Inside the girth adjuster of a face shield, a spring on the pinion's shaft must click past a fixed ring as the band is tightened, hold 1 N·m against letting out, and give way only when the knob asks. Measured from the shaft's axis, with angles from the normal to one flat of its 7 mm square, the ring has 20 inward saw teeth with valleys at 13.3 mm and crests at 12.6 mm, their steep flanks, which take 2.6° round the axis from valley to crest, against letting out, and 3.7 mm of height is free. The knob has two opposite fingers, 10.6 to 12.2 mm from the axis, the first from -24° to 27°; to let the band out they first turn on by 16°, and must then have freed the ring. Yearly need: 100,000.

The spring flexes at every click, so it is moulded in acetal, as a flat piece 3.5 mm thick with a square hole for the shaft.

Two straight pawls, 1.2 mm thick and 17.4 mm long, spring from opposite corners of the hub. Each stands as a strut on a steep flank, and its tip is cut to match the flank's lean, so the pull drives it deeper. The load is 1000/(2 x 8.6) = 58 N each. A pawl fixed at one end and pinned at the other buckles at about 94 N.

At rest the pawls' outer faces lie 9.2 mm from the axis, inside the fingers. When a finger's end moves from 27° to 43°, its inner corner comes to 10.6 x cos 43° = 7.75 mm and presses the pawl in by 1.45 mm, clear of the 0.7 mm teeth. That bends it to about 34 MPa. Fillets of 1.2 mm ease the roots.

The model, in CadQuery:

```python
"""Detent spring. Two straight, springy pawls on a hub. Each is a strut that stands square on a steep flank, so the band's pull only seats it harder."""

from math import asin, cos, degrees, radians, sin
import cadquery as cq

PLAY = 0.2
SQUARE = 7
SQUARE_R = 1
CLICK_R = 13.3
CLICK_DEPTH = 0.7
STEEP_FLANK = 2.6
SPRING_D, SPRING_W, SPRING_T, SPRING_FILLET, SPRING_HOLE_D = 24.7, 10, 3.5, 1.2, 4.5
PAWL_X, PAWL_T, PAWL_ROOT, PAWL_TIP = 9.2, 1.2, -7.5, 9.9  # the outer face of a pawl, and its two ends along it
PRELOAD = 0.3


def polar(radius, angle):
    return radius * cos(radians(angle)), radius * sin(radians(angle))


def click_angle():
    """Where a pawl's tip lies in the ring."""
    return degrees(asin(PAWL_TIP / CLICK_R))


seat, crest = cq.Vector(*polar(CLICK_R, click_angle())), cq.Vector(*polar(CLICK_R - CLICK_DEPTH, click_angle() + STEEP_FLANK))
inner, heel = PAWL_X - PAWL_T, PAWL_TIP - (PAWL_T - PRELOAD) * (seat - crest).y / (seat - crest).x

foot = cq.Workplane("XY").moveTo(0, PAWL_ROOT - SPRING_D).rect(PAWL_X, SPRING_D, centered=False).extrude(SPRING_T)
hub = (
    cq.Workplane("XY")
    .rect(SPRING_W, SPRING_D)
    .extrude(SPRING_T)
    .union(foot)
    .union(foot.rotate((0, 0, 0), (0, 0, 1), 180))
    .intersect(cq.Workplane("XY").circle(SPRING_D / 2).extrude(SPRING_T))
)
pawl = (
    cq.Workplane("XY")
    .polyline([(inner, PAWL_ROOT), (PAWL_X, PAWL_ROOT), (PAWL_X, PAWL_TIP), (inner, heel)])
    .close()
    .extrude(SPRING_T)
)
square = cq.Workplane("XY").rect(SQUARE, SQUARE).extrude(SPRING_T).edges("|Z").fillet(SQUARE_R)
hole_y = (SQUARE + SPRING_D) / 4
holes = cq.Workplane("XY").pushPoints([(0, hole_y), (0, -hole_y)]).circle(SPRING_HOLE_D / 2).extrude(SPRING_T)

spring = (
    hub.union(pawl)
    .union(pawl.rotate((0, 0, 0), (0, 0, 1), 180))
    .edges("|Z")
    .filter(lambda e: abs(abs(e.Center().y) + PAWL_ROOT) < PLAY and abs(e.Center().x) < inner + PLAY)
    .fillet(SPRING_FILLET)
    .cut(square)
    .cut(holes)
)

result = spring
```
